At each end of a magnetic slider, one part has to carry both a guide ring (14 mm outside, 3 mm long) and a rubber scraper (14.5 mm outside, with a 2 mm thick heel) around a 12 mm tube. It fits a 17 mm bore and fills the 6.3 mm between a flat steel ring, the datum, and a washer of 13.5 mm bore, less 0.025 mm of play. The guide ring lies at the datum and the scraper at the washer. From 3.5 mm outward, the tips of M3 screws come within 8.1 mm of the axis. A rare blow of 2 kN passes from washer to steel ring and must not go through the rubber. The yearly need is 20,000.

Two seats and a stepped outside on one axis make this a turned part. I cut it from 6061-T6 tube, which saves drilling most of the metal away.

The outside is 16.95 mm for the first 3.5 mm, which centres the part in its bore. Beyond that it is necked to 16 mm, so the screw tips pass with 0.1 mm to spare.

The guide ring's seat is 14 mm across and 3.2 mm deep. The scraper's seat is 14.4 mm, a little tight on the rubber so that it grips. At 2.2 mm it is deeper than the heel, so the washer lands on metal. Between the seats stands a web of almost 0.9 mm with a 12.6 mm hole, clear of the tube.

The neck's wall is only 0.8 mm. The blow gives 2000 / 38.2 = 52 MPa in it, and about 105 MPa on its chamfered end face, both well within the alloy's yield.

The model, in FreeCAD:

```python
"""Ring holder. The face that bears on the yoke lies at z = 0, with the wear ring's seat; the scraper's seat is at the other end."""

import FreeCAD as App
import Part
from FreeCAD import Vector

EDGE = 0.3  # usual chamfer and lead-in
FINE_EDGE = 0.2  # on narrow lands and thin rings
SLIP = 0.05  # play of a turned or ground pilot in its bore
M3 = 3
SLIDER_L = 38
SLIDER_BORE = 17
SNAP_LIP = 1.2
LOAD_ALONG = 28
MAGNETS, MAGNET_T, YOKE_T = 3, 4, 1.5
GUIDE_D = 14
GUIDE_SEAT_L = 3.2
HOLDER_HOLE = 12.6
HOLDER_NECK_D = 16  # clears the tips of the load's screws
SCRAPER_SEAT_D, SCRAPER_SEAT_L = 14.4, 2.2  # grips the heel's rim and is deeper than the heel, so that no thrust passes through the rubber
SPACER_T = 1.5
SNAP_T = 1
SPACER_STEP = 0.1  # spacers come one step thinner and thicker too, and the pair is picked to suit the measured stack
STACK_PLAY = SPACER_STEP / 2  # end play in all; yoke, holder, spacer and snap ring bear metal on metal
STACK_PITCH = MAGNET_T + YOKE_T
STACK_L = MAGNETS * STACK_PITCH + YOKE_T
HOLDER_D = SLIDER_BORE - SLIP
HOLDER_LAND = (LOAD_ALONG - M3 - STACK_L) / 2  # ends where the load's holes begin
SPACER_AT = (SLIDER_L - STACK_L) / 2 - SNAP_LIP - SNAP_T - SPACER_T  # from the last yoke
HOLDER_L = SPACER_AT - STACK_PLAY / 2


def rim(shape, d, z):
    """The round edge of diameter d at height z."""
    return [e for e in shape.Edges if isinstance(e.Curve, Part.Circle) and abs(2 * e.Curve.Radius - d) < 1e-4 and (e.Curve.Center - Vector(0, 0, z)).Length < 1e-4]


holder = Part.makeCylinder(HOLDER_D / 2, HOLDER_LAND)
holder = holder.fuse(Part.makeCylinder(HOLDER_NECK_D / 2, HOLDER_L)).removeSplitter()
holder = holder.cut(Part.makeCylinder(HOLDER_HOLE / 2, HOLDER_L))
holder = holder.cut(Part.makeCylinder(GUIDE_D / 2, GUIDE_SEAT_L))
holder = holder.cut(Part.makeCylinder(SCRAPER_SEAT_D / 2, SCRAPER_SEAT_L, Vector(0, 0, HOLDER_L - SCRAPER_SEAT_L)))
holder = holder.removeSplitter()
holder = holder.makeChamfer(EDGE, rim(holder, HOLDER_D, 0) + rim(holder, GUIDE_D, 0) + rim(holder, HOLDER_D, HOLDER_LAND))
holder = holder.makeChamfer(FINE_EDGE, rim(holder, HOLDER_NECK_D, HOLDER_L) + rim(holder, SCRAPER_SEAT_D, HOLDER_L))

result = holder
Part.show(result)
```
